A turntable for marble slabs is welded from flat steel plates, 1,400 mm square. Underneath, it needs a part that seats it on its rotary drive.

- Drive flange: 580 mm across, with a centring bore of 180 mm and six M20 threads on a 400 mm circle. Datum: its face and axis.
- Table: its lowest plate is 10 mm thick and lies flat on this part. The M20 screws come from above, through the table.
- Load: a slab of 700 kg, 1,800 mm tall, with 500 N of cutting force at its top.
- The drive turns the table with up to 6,000 Nm.
- The table must run true, although it is welded.
- It stands in water and grit.
- 40 tables a year.

Welding will pull the table's underside out of flat, so this part must bring enough metal to be machined afterwards. It is a disc of 25 mm mild steel, 580 mm across like the flange, cut by laser and welded under the table. Its face is then milled down to 20 mm.

The milling leaves a spigot in the middle, 179.76 mm across and 5 mm high. That centres the table in the 180 mm bore, with enough play to lower a heavy table onto it.

Six 22 mm holes take the M20 screws. At 6,000 Nm each passes on 6,000 / (6 × 0.2) = 5 kN, which friction under the clamped face carries. The disc has no holes of its own for screws to a milling fixture. They couldn't hold it: by the time it is milled, it is welded to the table, whose plates have no holes inside the spigot and would close them from behind. So the table itself is clamped to the mill, upside down, with clamps on its underside. Around this disc, 410 mm of it is free on each side. There is an 80 mm hole in the middle.

CAD program (build123d, mm):

```python
"""Table hub, drawn upside down: z = 0 is the side that is welded to the table, and the drive flange's face lies at z = 20."""

import math
from typing import NamedTuple
from build123d import *

STOCK = 4
EASY = 0.24
LEAD_IN = 0.8
DOWEL_PLAY, DOWEL_RUN = 0.02, 1               # a dowel in a slot: across it, and each way along it
PITCH = {3: 0.5, 4: 0.7, 5: 0.8, 6: 1, 8: 1.25, 10: 1.5, 12: 1.75, 14: 1.5, 16: 2, 18: 1.5, 20: 2.5, 24: 3, 32: 1.5, 36: 2, 50: 1.5, 110: 2, 120: 2}
CLEAR = {3: 3.4, 4: 4.5, 6: 6.6, 8: 9, 10: 11, 12: 13.5, 16: 17.5, 20: 22, 24: 26, 32: 32.5}


class Bore(NamedTuple):
    """A round cut from one side, between two levels: a seat, a spot face or, round an island, a spigot or groove."""
    side: str
    d: float
    top: float
    floor: float
    at: tuple = (0, 0)
    cored: float = 0
    fit: bool = False
    island: float = 0


class Holes(NamedTuple):
    """Drilled holes from one side. how: "drill", "tap" or "ream"; jig: made on the drill press; frame: whose side it is, for slanted holes."""
    side: str
    points: list
    d: float
    top: float
    depth: float
    how: str = "drill"
    jig: bool = False
    frame: Location = Location()


class DowelSlot(NamedTuple):
    """A short blind slot that points toward the other dowel of its pair."""
    side: str
    at: tuple
    toward: tuple
    d: float
    top: float
    depth: float

    @property
    def width(self):
        return self.d + DOWEL_PLAY

    @property
    def ends(self):
        return circle_of(2, 2 * DOWEL_RUN, math.degrees(math.atan2(self.toward[1] - self.at[1], self.toward[0] - self.at[0])), self.at)


class Flat(NamedTuple):
    """A joint face, milled all over between two corners."""
    side: str
    level: float
    low: tuple
    high: tuple


class Panel(NamedTuple):
    """A flat of sheet: corners (u, v, radius), holes (u, v, d) or slots (u, v, d, length, angle), and what is bent from it."""
    corners: list
    holes: list = []
    folds: list = []


def circle_of(count, d, start=0.0, at=(0, 0), angles=()):
    """Points on a bolt circle, evenly spaced or at the given angles."""
    turns = map(math.radians, angles or [start + 360 * k / count for k in range(count)])
    return [(at[0] + d / 2 * math.cos(a), at[1] + d / 2 * math.sin(a)) for a in turns]


def polar(r, angle, at=(0, 0)):
    return circle_of(1, 2 * r, angle, at)[0]


def oblong(u0, v0, u1, v1, r=0):
    return [(u0, v0, r), (u1, v0, r), (u1, v1, r), (u0, v1, r)]


def sized(points, d):
    return [(u, v, d) for u, v in points]


TABLE_BOLTS = circle_of(6, 400)
SEAT_PLATE = 25
FACED = 20
FLANGE_PILOT = 180
TABLE_HUB = SEAT_PLATE, Panel(oblong(-290, -290, 290, 290, 290), [(0, 0, 80)])
TABLE_HUB_CUTS = [Bore("+Z", 590, SEAT_PLATE, FACED, island=FLANGE_PILOT - EASY, fit=True), Holes("+Z", TABLE_BOLTS, CLEAR[20], FACED, 21, jig=True)]
WAYS = {"+X": (1, 0, 0), "-X": (-1, 0, 0), "+Y": (0, 1, 0), "-Y": (0, -1, 0), "+Z": (0, 0, 1), "-Z": (0, 0, -1)}


def spot(side, at, level):
    """The place on a side of a piece, with z pointing out of it. at: the two other coordinates, in the order x, y, z."""
    k = "XYZ".index(side[1])
    point = (*at[:k], level, *at[k:])
    return Plane(point, x_dir=(0, 1, 0) if side[1] == "X" else (1, 0, 0), z_dir=WAYS[side]).location


def outline(corners):
    """A face through corners (u, v) or (u, v, radius)."""
    points, runs = [Vector(c[0], c[1]) for c in corners], []
    for k, (p, corner) in enumerate(zip(points, corners)):
        r = corner[2] if len(corner) > 2 else 0
        back, ahead = (points[k - 1] - p).normalized(), (points[(k + 1) % len(points)] - p).normalized()
        half = math.radians(back.get_angle(ahead)) / 2
        runs.append([p + back * (r / math.tan(half)), p + (back + ahead).normalized() * (r / math.sin(half) - r), p + ahead * (r / math.tan(half))] if r else [p])
    return closed(runs)


def belt(circles):
    """A face round circles (u, v, radius), taken anticlockwise; a negative radius is a hollow bend."""
    ways = [math.atan2(b[1] - a[1], b[0] - a[0]) - math.acos((a[2] - b[2]) / math.dist(a[:2], b[:2])) for a, b in zip(circles, circles[1:] + circles[:1])]
    runs = []
    for k, (u, v, r) in enumerate(circles):
        sweep = (ways[k] - ways[k - 1]) % math.tau - (math.tau if r < 0 else 0)
        runs.append([Vector(*polar(r, math.degrees(ways[k - 1] + sweep * f), (u, v))) for f in ((0, 0.5, 1) if r else (0,))])
    return closed(runs)


def closed(runs):
    """The face inside arcs (three points) and corners (one), joined by lines."""
    edges = []
    for run, following in zip(runs, runs[1:] + runs[:1]):
        if len(run) == 3:
            edges.append(Edge.make_three_point_arc(*run))
        if (following[0] - run[-1]).length > 1e-4:
            edges.append(Edge.make_line(run[-1], following[0]))
    face = Face(Wire(edges))
    return face if face.normal_at().Z > 0 else -face


def prism(face, axis, start, end, edge=0, draft=0):
    """A face drawn out along an axis, with draft toward its end and a rounded edge there."""
    with BuildPart() as part:
        extrude(face, abs(end - start), dir=(0, 0, 1), taper=draft)
        if edge:
            fillet(part.faces().sort_by(Axis.Z)[-1].edges(), edge)
    plane = {"X": Plane.YZ.offset(start), "Y": Plane.XZ.offset(-start), "Z": Plane.XY.offset(start)}[axis]
    return plane * (part.part if (end > start) == (axis != "Y") else part.part.mirror(Plane.XY))


def spun(corners):
    """The solid that a section (r, z, radius) sweeps about z."""
    return Solid.revolve(Plane.XZ * outline(corners), 360, Axis.Z)


def tap_drill(d):
    return round(d - PITCH[d] + 0.01 * (1 if d == 8 else -1), 1)


def drilled_depth(holes):
    return holes.depth + (2 * PITCH[holes.d] if holes.how == "tap" else 0)


def mouths(holes):
    return [holes.frame * spot(holes.side, p, holes.top) for p in holes.points]


def cutters(cut):
    """The solids that a Bore, Holes, DowelSlot or Flat takes away."""
    if isinstance(cut, DowelSlot):
        out = int(cut.side[0] + "1")
        return [prism(belt(sized(cut.ends, cut.width / 2)), cut.side[1], cut.top + out * 0.5, cut.top - out * cut.depth)]
    if isinstance(cut, Flat):
        return [prism(outline(oblong(*cut.low, *cut.high)), cut.side[1], cut.level, cut.level + int(cut.side[0] + "1") * (STOCK + 1))]
    if isinstance(cut, Holes):
        r, core = cut.d / 2, tap_drill(cut.d) / 2 if cut.how == "tap" else 0
        tip = [(core, -cut.depth), (core, -drilled_depth(cut))] if core else []
        tool = spun([(0, 0.5), (r, 0.5), (r, -cut.depth), *tip, (0, -drilled_depth(cut))])
        return [mouth * tool for mouth in mouths(cut)]
    r, inner, depth = cut.d / 2, cut.island / 2, abs(cut.top - cut.floor)
    wall = [(r, -LEAD_IN), (r + LEAD_IN + 0.2, 0.2)] if cut.fit and not inner else [(r, 0.2)]
    island = [(inner - LEAD_IN - 0.2, 0.2), (inner, -LEAD_IN)] if cut.fit and inner else [(inner, 0.2)]
    return [spot(cut.side, cut.at, cut.top) * spun([(inner, -depth), (r, -depth), *wall, *island])]


def machine(*cuts):
    """Takes the machined features out of the piece that is being built."""
    if cuts:
        add([solid for cut in cuts for solid in cutters(cut)], mode=Mode.SUBTRACT)


def flat(panel):
    """The face of a panel, with its holes."""
    with BuildSketch() as sketch:
        add(outline(panel.corners))
        for hole in panel.holes:
            if isinstance(hole, list):
                add(outline(hole), mode=Mode.SUBTRACT)
                continue
            with Locations(hole[:2]):
                if len(hole) == 3:
                    Circle(hole[2] / 2, mode=Mode.SUBTRACT)
                else:
                    SlotOverall(hole[3], hole[2], hole[4], mode=Mode.SUBTRACT)
    return sketch.face()


def fold_edge(fold):
    return Pos(*fold.a) * Rot(0, 0, math.degrees(math.atan2(fold.b[1] - fold.a[1], fold.b[0] - fold.a[0])))


def fold_centre(fold, t):
    return t + (fold.radius or t) if fold.angle > 0 else -(fold.radius or t)


def beyond_fold(fold, t):
    """Where a fold's panel lies, once it is bent."""
    return fold_edge(fold) * Pos(0, 0, fold_centre(fold, t)) * Rot(fold.angle, 0, 0) * Pos(0, 0, -fold_centre(fold, t))


def bend_up(t, panel, at=Location()):
    """Adds a panel and all that is folded from it to the piece that is being built."""
    extrude(at * flat(panel), t, dir=Plane(at).z_dir)
    for fold in panel.folds:
        edge = Plane(at * fold_edge(fold))
        end = edge.location * (Plane.XZ * outline(oblong(0, 0, math.dist(fold.a, fold.b), t)))
        revolve(end, Axis(edge.from_local_coords((0, 0, fold_centre(fold, t))), edge.x_dir * math.copysign(1, fold.angle)), abs(fold.angle))
        bend_up(t, fold.panel, at * beyond_fold(fold, t))


def sheet_piece(sheet, *cuts):
    with BuildPart() as part:
        bend_up(*sheet)
        machine(*cuts)
    return part.part


result = sheet_piece(TABLE_HUB, *TABLE_HUB_CUTS)
```
